The two rear floor wheels of a 345 kg greenhouse robot hang on a rocking beam, and we need the pivot that joins this beam to the chassis. Measure everything along the pivot from the beam's middle.

- The beam is a steel hollow section, 40 mm wide along the pivot, with a 25 mm hole through both walls.
- Two bearings of 25 mm bore carry the pivot. Their inner rings lie from 70.5 to 105.5 mm on each side and are locked with set screws.
- The plates that hold the bearings begin at 106.5 mm. Beam, pivot and bearings go up between them as one set.

The beam swings ±1°. The load is 1,700 N downward, shared by both bearings. At the ground, 200 mm below the pivot, the wheels push with up to 1,200 N, along the pivot or across it. They stand 369 mm to either side of the pivot. When the robot turns on the spot, they push opposite ways along the pivot with up to 600 N each, and at the same time across it with up to 1,200 N together. The place is wet. We need 50 a year.

Beam and bearings both have 25 mm bores, so one plain diameter serves throughout, with no steps to turn. I use ground S355 bar: it fits the bearings as delivered and welds to the beam at both walls.

Turning on the spot is the worst case: 600 × 0.738 = 443 N m, which the inner rings, 176 mm apart, take with 2,516 N each. The push across adds 600 N to one of them, and with its 850 N of weight, at right angles to these, it carries 3,230 N. From its middle to the beam's wall is 68 mm, which gives 220 N m and 143 MPa in a 25 mm bar; S355 of this size yields at 345 MPa. A push along the pivot gives less: 1,200 × 0.200 = 240 N m, so 2,214 N on one ring and 98 MPa. Hardened steel would gain nothing, since the rings are locked to the shaft and the movement takes place inside the bearings.

The shaft is 211 mm long. It ends flush with the inner rings and leaves 1 mm to each plate, so that the set passes between them. A 1 mm chamfer at each end leads the rings on. The journals are masked when the rocker is powder coated, because paint would spoil their fit. Their bare steel would rust in the wet, so it is greased before the rings go on, and the shaft's ends once they are locked.

CAD program (OpenSCAD, mm):

```openscad
// Rocker shaft.

$fn = 96;

FRAME_TUBE = [40, 60, 3];  // chassis
CROSS_Y = [240, 505, 665, 925];
HANGER_T = 6;
AXLE_D = 25;
PIVOT_SPAN = CROSS_Y[1] - CROSS_Y[0] - FRAME_TUBE[0] - 2 * HANGER_T;  // between the rocker's two plates
PIVOT_SHAFT_L = PIVOT_SPAN - 2;
CHAMFER = 1;


module rocker_shaft() {
    rotate_extrude()
        shaft_profile(PIVOT_SHAFT_L);
}


module shaft_profile(length) {
    r = AXLE_D / 2;
    h = length / 2;
    polygon([
        [0, -h],
        [r - CHAMFER, -h],
        [r, -h + CHAMFER],
        [r, h - CHAMFER],
        [r - CHAMFER, h],
        [0, h]
    ]);
}


rocker_shaft();
```
